The thin plastic front cover of a portable robot needs a trim band across its body. The same band spreads the load of two cover screws.

- Front face of the cover: flat, about 99 mm wide. Its edges are rounded to 5.5 mm, and its sides flare by 3 deg toward the back. The cover is thermoformed, so its width strays a little.
- Two M3 pan-head screws, 59 mm apart and centred, go through band and cover into the chassis.
- The rear cover's rim starts 10.3 mm behind the front face. The band must reach round the sides to it without touching.
- Hands and car seats rub on it; it carries no other load.
- Yearly need: 200.

The band has to follow a flat face and two rounded edges, so a strip of sheet with two right-angle bends is enough. I use 5052 aluminium, 1.21 mm thick. It is stiff enough to spread the pressure of a 5.6 mm screw head over the soft cover.

The inside bend radius is 5 mm, close to the cover's rounding. Inside, the strip is 101.3 mm wide, which leaves about 1 mm a side for the cover's flare and scatter. The ends stop 0.3 mm short of the rear rim.

It is 26 mm wide, with its two 3.4 mm holes near the upper edge. Nine V-shaped flutes, 0.45 mm deep and 2.5 mm apart, are milled along the face after bending and leave 0.76 mm of metal under them. Powder coat takes the rubbing.

The model, in OpenSCAD:

```openscad
/* Strip. Z = 0 is its front face, and the cover's front face lies at Z = STRIP_T; Z runs to the back. Y runs up, with the two screws at Y = -121.5. */

$fn = 96;

SIDES = [1, -1];
CLEAR_3 = 3.4;
FRONT_WALL = 2.3;
REAR_WALL = 2.15;
SEAM = 8;
BODY_X = 53.5;
STRIP_SCREW = [29.5, -121.5];
STRIP_T = 1.21;
STRIP_R = 5;
STRIP_Y = [-116, -142];
STRIP_FLUTES = 9;
STRIP_PITCH = 2.5;
STRIP_DEPTH = 0.45;

STRIP_X = BODY_X - REAR_WALL + STRIP_T - 0.7;       // outside of the folded ends
STRIP_H = SEAM - 0.3 + FRONT_WALL + STRIP_T;        // height of the folded ends
CORNER_R = 1;
STRIP_MID = (STRIP_Y[0] + STRIP_Y[1]) / 2;
STRIP_LINES = [for (k = [0 : STRIP_FLUTES - 1]) STRIP_MID + (k - (STRIP_FLUTES - 1) / 2) * STRIP_PITCH];
eps = 0.01;


// A trough with round lower corners, as X and Z.
module trough(x, r, top) {
    bend = STRIP_R + STRIP_T;
    hull() {
        for (s = SIDES)
            translate([s * (x - r), bend])
                circle(r);
        translate([-x, bend])
            square([2 * x, top - bend]);
    }
}


// The bent sheet, seen along Y.
module section() {
    difference() {
        trough(STRIP_X, STRIP_R + STRIP_T, STRIP_H);
        trough(STRIP_X - STRIP_T, STRIP_R, STRIP_H + 1);
    }
}


// The folded ends, seen along X, with their free corners rounded.
module end_outline() {
    hull() {
        translate([STRIP_Y[1], -1])
            square([STRIP_Y[0] - STRIP_Y[1], 2]);
        for (y = [STRIP_Y[1] + CORNER_R, STRIP_Y[0] - CORNER_R])
            translate([y, STRIP_H - CORNER_R])
                circle(CORNER_R);
    }
}


module folded_strip() {
    intersection() {
        translate([0, STRIP_Y[0] + 1, 0])
            rotate([90, 0, 0])
                linear_extrude(STRIP_Y[0] - STRIP_Y[1] + 2)
                    section();
        rotate([90, 0, 90])
            linear_extrude(2 * BODY_X, center = true)
                end_outline();
    }
}


difference() {
    folded_strip();

    for (s = SIDES)
        translate([s * STRIP_SCREW[0], STRIP_SCREW[1], -eps])
            cylinder(d = CLEAR_3, h = STRIP_T + 2 * eps);

    for (y = STRIP_LINES)
        translate([0, y, 0])
            rotate([90, 0, 90])
                linear_extrude(2 * BODY_X, center = true)
                    circle(STRIP_DEPTH, $fn = 4);
}
```
